Behind the front panel of an indoor home battery box sits a port board, and I need the part that carries it there. The panel is 2 mm mild steel.

Measure from the panel's back face, its middle line and the board's underside, in mm. The board is 184 wide and runs from 0.5 to 48.5 behind the panel. Its six 3.4 screw holes lie at (-87, 22), (87, 11), (-87, 43), (87, 43), (-14, 22) and (35, 22), sideways first. Lamps under the board shine through 3.4 panel holes centred 5.9 below it.

Plugs are pushed in and pulled out by hand: allow 50 N, acting 10 above the underside. The board must unscrew from above.

Free space ends 25.4 below the board, at a frame edge, and at -110 sideways, at a breaker. We build 2,000 a year.

The board needs a shelf fixed to the panel, with lamps between shelf and board. I fold it once from 1.5 mm DC01 steel. Laser and brake need no special tool at 2,000 a year, and the steel spot welds to the panel.

The shelf is 188 x 49.5 mm, slightly larger than the board. Six 4.2 mm holes take self-clinching M3 standoffs, 12 mm long including the sheet, so the board stands 10.5 mm above the shelf. The nearest hole edge is 5.9 mm from the bend, so folding doesn't distort it.

The welding flange points down, because turned up it would cover the lamp holes. It is 14 mm high and ends 0.9 mm above the frame edge.

A 50 N push acts 34.5 mm above the flange's lower edge: 1,725 N·mm. If only 60 mm of the width carries it, 1,725 / (60 x 1.5² / 6) = 77 MPa, well under the steel's yield of about 140.

The part in FreeCAD (millimetres):

```python
"""Interface bracket.

y runs from the panel's front face, 2 before its back face; z from the shelf's underside, 12 below the board's.
"""

import math

import FreeCAD as App
import Part
from FreeCAD import Vector

SHEET = 1.5
PANEL_T = 2
STANDOFF_D = 4.2
PORT_W = 184
PORT_Y = (2.5, 50.5)
PORT_SCREWS = [(-87, 24), (87, 13), (-87, 45), (87, 45), (-14, 24), (35, 24)]


def folded(t, start, corner, end):
    """Section of sheet t thick, bent along its centre line."""
    # The line runs up along z from start to corner, then along y to end
    radius = 1.5 * t
    inner = radius - t / 2
    outer = radius + t / 2
    centre = corner + Vector(0, radius, -radius)
    diagonal = Vector(0, -math.sqrt(0.5), math.sqrt(0.5))
    across_y = Vector(0, t / 2, 0)
    across_z = Vector(0, 0, t / 2)

    p1 = start - across_y
    p2 = centre + Vector(0, -outer, 0)
    p3 = centre + Vector(0, 0, outer)
    p4 = end + across_z
    p5 = end - across_z
    p6 = centre + Vector(0, 0, inner)
    p7 = centre + Vector(0, -inner, 0)
    p8 = start + across_y
    edges = [
        Part.LineSegment(p1, p2).toShape(),
        Part.Arc(p2, centre + diagonal * outer, p3).toShape(),
        Part.LineSegment(p3, p4).toShape(),
        Part.LineSegment(p4, p5).toShape(),
        Part.LineSegment(p5, p6).toShape(),
        Part.Arc(p6, centre + diagonal * inner, p7).toShape(),
        Part.LineSegment(p7, p8).toShape(),
        Part.LineSegment(p8, p1).toShape(),
    ]
    return Part.Face(Part.Wire(edges))


x0 = -(PORT_W / 2 + 2)
section = folded(
    SHEET,
    Vector(x0, PANEL_T + SHEET / 2, -12.5),
    Vector(x0, PANEL_T + SHEET / 2, SHEET / 2),
    Vector(x0, PORT_Y[1] + 1, SHEET / 2),
)
bracket = section.extrude(Vector(PORT_W + 4, 0, 0))

holes = [Part.makeCylinder(STANDOFF_D / 2, SHEET + 2, Vector(x, y, -1)) for x, y in PORT_SCREWS]
bracket = bracket.cut(holes)

result = bracket
Part.show(result)
```
